- Vertical slide block of a needle positioner: it runs up and down the front of a body and carries the arm.
- Datum: the body's front face, and the block's middle height.
- Rail on that face: 19.05 mm wide, 8 high. Travel is 6.35. Balls of 3.175 run 10.5 each side and 4.25 out from the face on paired 2 mm hard rods 2.8 apart; one pair has a 1.5 mm adjusting strip behind it.
- Arm: flat back 15.9 high, two M2.5 screws 25 apart. It must also fit about 10 higher or lower.
- A steel finger with a 4 mm press shank, 5.8 long, points back into the body, 4.8 below the middle. It takes the drive's push, up to 18 N.
- Cover plate on each end: 0.5 thick, two M2.5 screws 25.4 apart, 12 out from the face.
- Load: 50 N down, 47 in front of the arm's seat.
- Keep it light. Clean room air. Make 500 a year.

Lever decides the height. The 50 N acts 57 mm in front of the balls, a moment of 2.9 N m. The finger holds the block up from behind the balls, which adds up to 0.7 N m. A block 38.1 mm high takes rods of 37.6 and seven balls a row at 4.3 pitch; an end ball then carries up to 73 N along its contact.

The block is milled from 6061-T6, 38.1 wide and 14.3 thick, and black anodised. The channel and its rod grooves run straight through from end to end. Beside the adjusting strip 3.9 mm of wall remains, enough thread for two M2 set screws.

In front of the rail the roof is 6.2 mm thick. That takes the finger's whole shank in a reamed through hole, and M2.5 threads 4.3 deep that do not break into the channel. Three rows of those threads, 9.5 apart, give the arm its three heights, and the arm's back stays on the block in each. Both ends have threads for cover plates.

The model, in FreeCAD:

```python
"""Z carriage. Origin on the body's front, at the block's middle height; x runs down along the travel, z out from the face."""

import math
import FreeCAD as App
import Part
from FreeCAD import Vector

IN = 25.4
FLIP = App.Rotation(Vector(1, 0, 0), 180)
LEAD_D, LEAD = 4.76, IN / 100  # drive screws, 3/16-100 UNS
PITCH = {2: 0.4, 2.5: 0.45, 3: 0.5, 4: 0.7, 5: 0.8, 6: 0.75, 8: 0.75, LEAD_D: LEAD}
TAP_DRILL = {2: 1.6, 2.5: 2.05, 3: 2.5, 4: 3.3, 5: 4.2, 6: 5.25, 8: 7.25, LEAD_D: 4.5}
END_THREAD = 2.5
ARM_THREAD = 2.5
GIB_THREAD = 2
DRILL_POINT = 140
EDGE = 0.2  # broken edges
BASE_W = 2 * IN
ROOF_H = 8.5
TRACK_H = ROOF_H / 2
DECK_GAP = 0.4
ROD_D, ROD_SPACING = 2, 2.8
GROOVE_W, GROOVE_DEPTH = ROD_D + ROD_SPACING, 1.8
RACE_AT = 0.7  # the balls run on a ground flat, that far from the rod's axis
BALL_D = IN / 8
GIB_ROOM = 0.3
GIB_T = {"X": 2.5, "Y": 1.5, "Z": 1.5}
GIB_SIDE = {"X": -1, "Y": 1, "Z": -1}
END_PLATE_T = 0.5
END_TAP_L = 5.5
TRAVEL = IN / 2
RAIL_W = 1 * IN
PLATE_L = 2.25 * IN
SADDLE_END_SCREW_Y, SADDLE_END_SCREW_H = 22, 7.5
SADDLE_GIB_SCREWS = 3
SADDLE_GIB_PITCH = 18.5
COLLAR_H = 1.5
THRUST_T = 1
BODY_L = 1.75 * IN
BODY_W = 1.5 * IN
SLOPE = 45
BODY_END_SCREW_X, BODY_END_SCREW_H = 15.5, 11
BODY_GIB_SCREWS = 3
BODY_GIB_PITCH = 13
Z_TRAVEL = IN / 4
Z_RAIL_W = 0.75 * IN
CARRIAGE_L, CARRIAGE_T = BODY_W, 9 / 16 * IN
CARRIAGE_DROP = 21.5  # its middle below the body's top, at mid travel
CARRIAGE_END_SCREW_Y, CARRIAGE_END_SCREW_H = IN / 2, 12
CARRIAGE_GIB_SCREWS, CARRIAGE_GIB_PITCH = 2, 19
Z_AXIS_AT = 12.5  # down the slope from its upper edge
Z_BOSS_H = 7.5
Z_WALL = 3.5  # holds the bush
ROLLER_D = 6
ROLLER_AT, ROLLER_OFFSET = 17.5, 0.7  # from the plunger's rear face, and above its axis
PAD_FLAT = 0.5
PAD_SHANK_D = 4
ARM_SCREW_SPACING = 25
ARM_ROWS = 3
ARM_ROW_PITCH = 3 / 8 * IN
ARM_TAP_L = 4.3
CONTACT = math.asin(ROD_SPACING / (BALL_D + 2 * RACE_AT))  # the slant at which a ball meets its rods
TRACK_GAP = (BALL_D + 2 * RACE_AT) * math.cos(CONTACT) + ROD_D - 2 * GROOVE_DEPTH  # between rail and carriage
SADDLE_L = PLATE_L - TRAVEL - 2 * END_PLATE_T
WIDTH = {"X": RAIL_W, "Y": RAIL_W, "Z": Z_RAIL_W}  # of the rails
LENGTH = {"X": SADDLE_L, "Y": BODY_W, "Z": CARRIAGE_L}  # of the carriages
GIB_BACK = {a: WIDTH[a] / 2 + TRACK_GAP + GROOVE_DEPTH + GIB_T[a] for a in "XYZ"}  # where the set screws meet the gib
GIB_WALL = {a: outside / 2 - GIB_BACK[a] for a, outside in zip("XYZ", (BASE_W, BODY_L, BODY_W))}
GIB_ROW = {"X": (SADDLE_GIB_SCREWS, SADDLE_GIB_PITCH), "Y": (BODY_GIB_SCREWS, BODY_GIB_PITCH), "Z": (CARRIAGE_GIB_SCREWS, CARRIAGE_GIB_PITCH)}
END_SCREW_AT = {"X": (SADDLE_END_SCREW_Y, SADDLE_END_SCREW_H), "Y": (BODY_END_SCREW_X, BODY_END_SCREW_H), "Z": (CARRIAGE_END_SCREW_Y, CARRIAGE_END_SCREW_H)}
CARRIAGE_FACE = DECK_GAP + CARRIAGE_T
COS, SIN = math.cos(math.radians(SLOPE)), math.sin(math.radians(SLOPE))
PLUNGER_TRAVEL = Z_TRAVEL / COS
PLUNGER_AT = Z_WALL + THRUST_T + COLLAR_H - Z_BOSS_H + PLUNGER_TRAVEL / 2  # at the top it meets the collar
PAD_AT = (Z_AXIS_AT - ROLLER_OFFSET) * SIN + (PLUNGER_AT + ROLLER_AT) * COS + ROLLER_D / 2 + PAD_FLAT  # below the body's top


def drilled(d, depth):
    """A blind hole with its drill point, down from the origin."""
    point = d / 2 / math.tan(math.radians(DRILL_POINT / 2))
    hole = Part.makeCylinder(d / 2, depth, Vector(0, 0, -depth))
    return hole.fuse(Part.makeCone(0, d / 2, point, Vector(0, 0, -depth - point)))


def tap_drill_depth(d, depth):
    return depth + 2 * PITCH[d]


def tapped(d, depth):
    """A blind thread and its tap drill's hole, down from the origin."""
    hole = Part.makeCylinder(d / 2, depth, Vector(0, 0, -depth))
    return hole.fuse(drilled(TAP_DRILL[d], tap_drill_depth(d, depth))).removeSplitter()


def seat(d, depth):
    """A flat-bottomed bore with a lead-in, down from the origin."""
    hole = Part.makeCylinder(d / 2, depth, Vector(0, 0, -depth))
    return hole.fuse(Part.makeCone(d / 2, d / 2 + EDGE, EDGE, Vector(0, 0, -EDGE))).removeSplitter()


def channel(axis):
    """The room in a carriage for its rail; the groove on the gib's side is deeper"""
    width, gib = WIDTH[axis] + 2 * TRACK_GAP, GIB_T[axis] + GIB_ROOM
    length = LENGTH[axis]
    groove = width + 2 * GROOVE_DEPTH + gib
    room = Part.makeBox(length, width, ROOF_H, Vector(-length / 2, -width / 2, 0))
    grooves = Part.makeBox(length, groove, GROOVE_W, Vector(-length / 2, GIB_SIDE[axis] * gib / 2 - groove / 2, TRACK_H - GROOVE_W / 2))
    return room.fuse(grooves).removeSplitter()


def end_screw_places(axis, beyond=0):
    """Two places on each end of a carriage, or that far beyond it, z outward."""
    side, height = END_SCREW_AT[axis]
    return [App.Placement(Vector(end * (LENGTH[axis] / 2 + beyond), y, height), App.Rotation(Vector(0, 1, 0), end * 90)) for end in (-1, 1) for y in (-side, side)]


def gib_screw_places(axis, behind):
    """A row of places that far behind a carriage's gib, z outward."""
    (count, pitch), side = GIB_ROW[axis], GIB_SIDE[axis]
    return [App.Placement(Vector((i - (count - 1) / 2) * pitch, side * (GIB_BACK[axis] + behind), TRACK_H), App.Rotation(Vector(1, 0, 0), -side * 90)) for i in range(count)]


def carriage_holes(axis, gib_thread):
    """The threads for a carriage's end plates and gib screws."""
    end_hole = tapped(END_THREAD, END_TAP_L)
    gib_hole = Part.makeCylinder(gib_thread / 2, GIB_WALL[axis], Vector(0, 0, -GIB_WALL[axis]))
    holes = [end_hole.transformed(place.toMatrix()) for place in end_screw_places(axis)]
    holes += [gib_hole.transformed(place.toMatrix()) for place in gib_screw_places(axis, GIB_WALL[axis])]
    return holes


carriage = Part.makeBox(CARRIAGE_L, BODY_W, CARRIAGE_T, Vector(-CARRIAGE_L / 2, -BODY_W / 2, DECK_GAP))
carriage = carriage.makeChamfer(EDGE, [e for e in carriage.Edges if e.BoundBox.XLength > CARRIAGE_L / 2])
carriage = carriage.cut(channel("Z"))
carriage = carriage.cut(carriage_holes("Z", GIB_THREAD))
arm_hole = tapped(ARM_THREAD, ARM_TAP_L)
for i in range(ARM_ROWS):  # three heights for the arm
    for side in (-1, 1):
        at = Vector((i - (ARM_ROWS - 1) / 2) * ARM_ROW_PITCH, side * ARM_SCREW_SPACING / 2, CARRIAGE_FACE)
        carriage = carriage.cut(arm_hole.translated(at))
pad_place = App.Placement(Vector(PAD_AT - CARRIAGE_DROP, 0, ROOF_H), FLIP)
carriage = carriage.cut(seat(PAD_SHANK_D, CARRIAGE_FACE - ROOF_H).transformed(pad_place.toMatrix()))

result = carriage.removeSplitter()
Part.show(result)
```
